- Hangs a camera ball from the pan shaft of a drone's turret, and carries the motor that tilts the ball.
- Datum: tilt axis, with the pan axis square to it and upright.
- Tilt drive: housing with a 30 mm spigot and a 46 mm flange; M3 threads at radius 19.3 and 60°, 180°, 300°.
- Pan shaft: its 32 mm end face is 96 mm above the tilt axis, with a keyway 5.1 mm wide and 3 mm deep. Screws M3 come down through it, 12.75 mm each side of the pan axis.
- Camera leads come down the shaft's 11 mm bore and must reach the tilt drive's side.
- The ball's shell, 80.5 mm inside radius, has a slot 7 mm wide, which at either end of the tilt leaves 18.7 mm each side of the pan axis.
- Load: 0.5 kg ball, 3 g sideways (15 N).
- Rain can enter the slot.
- 25 a year.

A 7 mm slot in the ball decides the section: the arm is a flat plate 5 mm thick, with 1 mm free on each side. I mill it from 6061-T6 and anodise it against the rain.

It reaches 99 mm above the tilt axis, so its top enters the pan shaft's keyway by the full 3 mm. The key takes the turning load. Two M3 screws in the plate's end hold it up and keep it from tipping sideways: 15 N × 96 mm / (2 × 2.5 mm) = 290 N each. The top is 32 mm wide, like the shaft.

An 11 mm slot runs 45 mm down from the top and continues the shaft's bore, so the leads pass inside the plate's thickness and then step out towards the motor. It leaves two legs, each 10.5 mm wide. Sideways, 15 N × 96 mm over about 85 mm³ gives 17 MPa.

Round the tilt axis the plate widens to a 48 mm disc that backs the drive's flange, with 3.2 mm corners where disc and arm meet.

The part in build123d (millimetres):

```python
"""Camera arm. Round the tilt axis, reaching up toward -y; z = 0 is the face that carries the tilt drive."""

import math
from build123d import *

PITCHES = {2.5: 0.45, 3: 0.5, 4: 0.7, 5: 0.8, 6: 1.0}
CLEAR = {2.5: 2.9, 3: 3.4, 4: 4.5, 5: 5.5, 6: 6.6}
MAST_STEP_Z = 167
PAYLOAD_DAMPER = (18, 18, 1.2)
LEG_HUB_T = 26
LEG_HUB_BOSS = 4
PAYLOAD_PLATE_T = 3
BOX_H = 64
BALL_Z = -400
GIMBAL_BORE = 11
GIMBAL_SPIGOT = (30, 2)
GIMBAL_FLANGE_D = 46
GIMBAL_BOLT_R = 19.3
GIMBAL_END = 22
GIMBAL_END_D = 32
GIMBAL_SCREW_R = 12.75
KEY_DEPTH = 3
ARM_T = 5
PAYLOAD_Z = -MAST_STEP_Z - LEG_HUB_T - LEG_HUB_BOSS - PAYLOAD_PLATE_T
BOX_Z = PAYLOAD_Z - PAYLOAD_DAMPER[1]
PAN_Z = BOX_Z - BOX_H
ARM_L = PAN_Z - GIMBAL_END + KEY_DEPTH - BALL_Z


def polar(r, angle):
    return r * math.cos(math.radians(angle)), r * math.sin(math.radians(angle))


def around(r, count, start=0, z=0):
    return [Pos(*polar(r, start + 360 * k / count), z) for k in range(count)]


class Drilled(BasePartObject):
    """A hole down from its place. A blind thread has its tap drill three pitches deeper."""

    def __init__(self, d, depth, blind_thread=False):
        tool = Solid.make_cylinder(d / 2, depth + 1, Plane((0, 0, -depth)))
        if blind_thread:
            tool += Solid.make_cylinder((d - PITCHES[d]) / 2, depth, Plane((0, 0, -depth - 3 * PITCHES[d])))
        super().__init__(tool, mode=Mode.SUBTRACT)


def round_inside(sketch, radius):
    """The inside corners of an outline, rounded for the cutter."""
    face = sketch.faces()[0]
    ring = lambda v: [Vector(v) + Vector(*polar(0.05, a)) for a in range(7, 360, 24)]
    return fillet([v for v in face.outer_wire().vertices() if sum(map(face.is_inside, ring(v))) > 8], radius)


GIMBAL_BOLTS = around(GIMBAL_BOLT_R, 3, 60)


def gimbal_cutouts():
    """The bore and the screw holes that a pan or tilt drive needs in its plate."""
    with BuildSketch() as cuts:
        Circle(GIMBAL_SPIGOT[0] / 2)
        with Locations(*GIMBAL_BOLTS):
            Circle(CLEAR[3] / 2)
    return cuts.sketch


with BuildPart() as arm:
    with BuildSketch() as plan:
        Circle(GIMBAL_FLANGE_D / 2 + 1)
        Rectangle(GIMBAL_END_D, ARM_L, align=(Align.CENTER, Align.MAX))
        round_inside(plan.sketch_local, 3.2)
        add(gimbal_cutouts(), mode=Mode.SUBTRACT)
        with Locations((0, -ARM_L)):
            SlotOverall(90, GIMBAL_BORE, rotation=90, mode=Mode.SUBTRACT)  # the cable's way
    extrude(amount=-ARM_T)
    with Locations(*[Pos(s * GIMBAL_SCREW_R, -ARM_L, -ARM_T / 2) * Rot(90, 0, 0) for s in (-1, 1)]):
        Drilled(3, 8, blind_thread=True)

result = arm.part
```
